- Keeps dust and drips out of a small 230 V control box beside a diesel engine.
- The box has a flat steel rim, 376 × 296 outside, with a 336 × 256 opening. The outer 4 of the rim is a rounded bend.
- The door's inner face is flat sheet and lies 3.5 from the rim when locked.
- A quarter-turn lock, worked by hand, draws the door shut.
- The door swings on upright hinges and is opened for service; the seal must stay in place.
- Engine vibration, room air up to 40 °C.
- 200 a year.

The gap is 3.5, so I take soft closed-cell foam 5 thick: the lock squeezes it by 1.5, or 30%, which a hand can do and which takes up some unevenness in two folded sheets. Open cells, squeezed so little, would soak up the drips and let them through.

The seal is a frame, 364 × 284 outside and 10 wide. That puts its outer edge 6 inside the rim's edge, clear of the bend, and leaves 4 to the opening, so all of its width bears on flat steel even if it is stuck on slightly askew.

Strip from a roll would be cheaper in material, but its four butt joints are where water gets in. Cut in one piece from self-adhesive sheet, the frame has none. A laser cuts it without a tool, which suits 200 a year. The outer corners have a radius of 12 and the inner ones 2, so the band keeps its 10 round the bend. It sticks to the door.

The model, in OpenSCAD:

```openscad
// Door seal.

$fn = 96;

CONTROL_W = 380;
CONTROL_H = 300;
CONTROL_T = 2;
SEAL_T = 5;
SEAL_W = 10;
eps = 0.01;

// An outline that runs so far inside the case's walls.
module inside_case(inset, radius) {
    x = CONTROL_W / 2 - CONTROL_T - inset;
    y = CONTROL_H / 2 - CONTROL_T - inset;
    offset(r = radius)
        square([2 * (x - radius), 2 * (y - radius)], center = true);
}

difference() {
    linear_extrude(SEAL_T)
        inside_case(6, SEAL_W + 2);
    translate([0, 0, -eps])
        linear_extrude(SEAL_T + 2 * eps)
            inside_case(6 + SEAL_W, 2);
}
```
